The focus carriage of a microscope slides in a vertical dovetail. This part fills the gap along one flank, so that play can be set and wear taken up. Heights are from the guide's foot, depths from its mouth.

- Gap: 2.7 mm, measured parallel to the mouth, between flanks at 60 degrees to it. The groove is 7.5 mm deep and open from height 0 to 98.5 mm; the carriage's tail reaches 6.5 mm deep.
- Carriage: anodised aluminium, 68 mm long. It sweeps heights 2 to 85.1 mm.
- Three M3 set screws with 2.3 mm tips press parallel to the mouth, at heights 17, 44 and 71 mm and depth 3.3 mm. Nothing else holds the part lengthwise.
- A 20 N hand on the stage, 145.5 mm ahead, pulls the carriage's top outward with 20 x 145.5 / 45 = 65 N.
- Greased, 5 to 40 °C, daily use for years.
- Quantity: 4,000 a year.

Play has to be adjustable along the whole stroke, so the strip is as long as the carriage's sweep. It is 85 mm long and stands from height 2 to 87 mm, which backs the carriage's flank fully at both ends of travel. At least two of the three screws are always behind the carriage.

It is sawn from bevelled C360 brass strip. The section is constant, so only the length and the dimples remain to be made. Brass runs well on anodised aluminium in grease.

The strip is 2.5 mm thick across the 2.7 mm gap, which leaves 0.2 mm for setting. It lies between depths 0.3 and 6.4 mm, so it neither stands out of the mouth nor passes the end of the carriage's tail.

The screws stand in 3.1 mm dimples and so keep the strip from creeping with the carriage. About 1 mm of brass is left under each. The 65 N pull puts 65 / (2 x sin 30°) = 65 N on each flank.

CAD program (build123d, mm):

```python
"""Focus gib. It runs up along x, with the guide's foot at x = 41; the mouth is at z = 0, depths run toward -z, and the back with the dimples looks toward +y."""

from math import radians, sin, tan
from build123d import *

CUT = Mode.SUBTRACT
UP = (0, 0, 1)
FRONT = (-1, 0, 0)
NEAR = (0, -1, 0)
GIB_T, GIB_ROOM = 2.5, 2.7  # a gib's thickness and the gap it stands in, both parallel to the mouth
DOVETAIL = tan(radians(30))  # 60 degree guides
TICK = 0.15  # depth of the engraved scales
ACROSS = Plane.XZ  # outlines in (x, z); its normal is -y


def outline(points):
    """A face that looks up, through corners (x, y) or (x, y, radius)."""
    if sum(a[0] * b[1] - b[0] * a[1] for a, b in zip(points, [*points[1:], points[0]])) < 0:
        points = points[::-1]
    corners = []
    for before, (x, y, *r), after in zip([points[-1], *points], points, [*points[1:], points[0]]):
        at = Vector(x, y)
        a, b = ((Vector(p[:2]) - at).normalized() for p in (before, after))
        half = radians(a.get_angle(b) / 2)
        corners.append([at + a * (r[0] / tan(half)), at + (a + b).normalized() * (r[0] / sin(half) - r[0]), at + b * (r[0] / tan(half))] if r else [at])
    edges = []
    for corner, following in zip(corners, [*corners[1:], corners[0]]):
        edges += [Edge.make_three_point_arc(*corner)] if len(corner) == 3 else []
        edges += [Edge.make_line(corner[-1], following[0])]
    return Face(Wire(edges))


def prism(points, start, end, draft=0, on=Plane.XY, mode=Mode.ADD, blend=0):
    """Extrudes an outline from start to end, narrowing by the draft; blend rounds the edges at the end."""
    way = 1 if end > start else -1
    face, length = outline([(x, way * y, *r) for x, y, *r in points]), (0, 0, abs(end - start))
    solid = Solid.extrude_taper(face, length, draft) if draft else Solid.extrude(face, length)
    if blend:
        solid = solid.fillet(blend, solid.faces().sort_by(Axis.Z)[-1].edges())
    return add(Plane(on.offset(start).origin, on.x_dir, on.z_dir * way) * solid, mode=mode)


def engrave(lines, depth=TICK):
    vee = outline([(0, -depth), (depth, 0), (-depth, 0)])
    add([Solid.extrude(Plane(a, x_dir=Vector(UP).cross(b - a), z_dir=b - a) * vee, b - a) for a, b in lines], mode=CUT)


def drilled(at, along, d, depth, **more):
    return dict(at=tuple(at), along=tuple(along), d=d, depth=depth, **more)


def holes(rows):
    tools = []
    for h in rows:
        d, depth = h.get("ream", h["d"]), h["depth"]
        side = [(h["tap"], 0), (h["tap"], h["tap_depth"]), (d, h["tap_depth"])] if "tap" in h else [(d, 0)]
        if "countersink" in h:
            side = [(h["countersink"], 0), (d, (h["countersink"] - d) / 2)]
        section = outline([(0, -0.5), (side[0][0] / 2, -0.5), *((d / 2, z) for d, z in side), (d / 2, depth), (0, depth + 0.3 * d)])
        tools.append(Plane(h["at"], z_dir=h["along"]) * Solid.revolve(ACROSS * section, 360, Axis.Z))
    add(tools, mode=CUT)


DIMPLE = 0.5


def gib_section(depth, **more):
    return [(d * DOVETAIL + t, -d) for d, t in ((depth[0], 0), (depth[0], GIB_T), (depth[1], GIB_T), (depth[1], 0))]


def gib_axes(spots, level, lean=0, **more):
    """Planes on the gib's back, looking along its screws."""
    return [Plane((x, level * DOVETAIL + GIB_T, -level), z_dir=Vector(NEAR).rotate(Axis.X, lean)) for x in spots]


def dimples(size, **gib):
    return [drilled(p.offset(-1).origin, p.z_dir, size + 0.1, 1 + DIMPLE) for p in gib_axes(**gib)]


def gib_strip(ends, scale=(), **gib):
    with BuildPart() as strip:
        prism(gib_section(**gib), *ends, on=Plane.YZ)
        holes(dimples(**gib))
        if scale:
            engrave(scale)
    return strip.part


BLOCK_X = (64, 117.5)
GUIDE_W = 10
FOCUS_GUIDE = Plane((BLOCK_X[0], 0, 0), x_dir=UP, z_dir=FRONT)
FOCUS_GIB = dict(place=FOCUS_GUIDE.location * Pos(0, GUIDE_W - GIB_ROOM), depth=(0.3, 6.4), ends=(43, 128), spots=(58, 85, 112), level=3.3, size=3, wall=10.3)

result = gib_strip(**FOCUS_GIB)
```
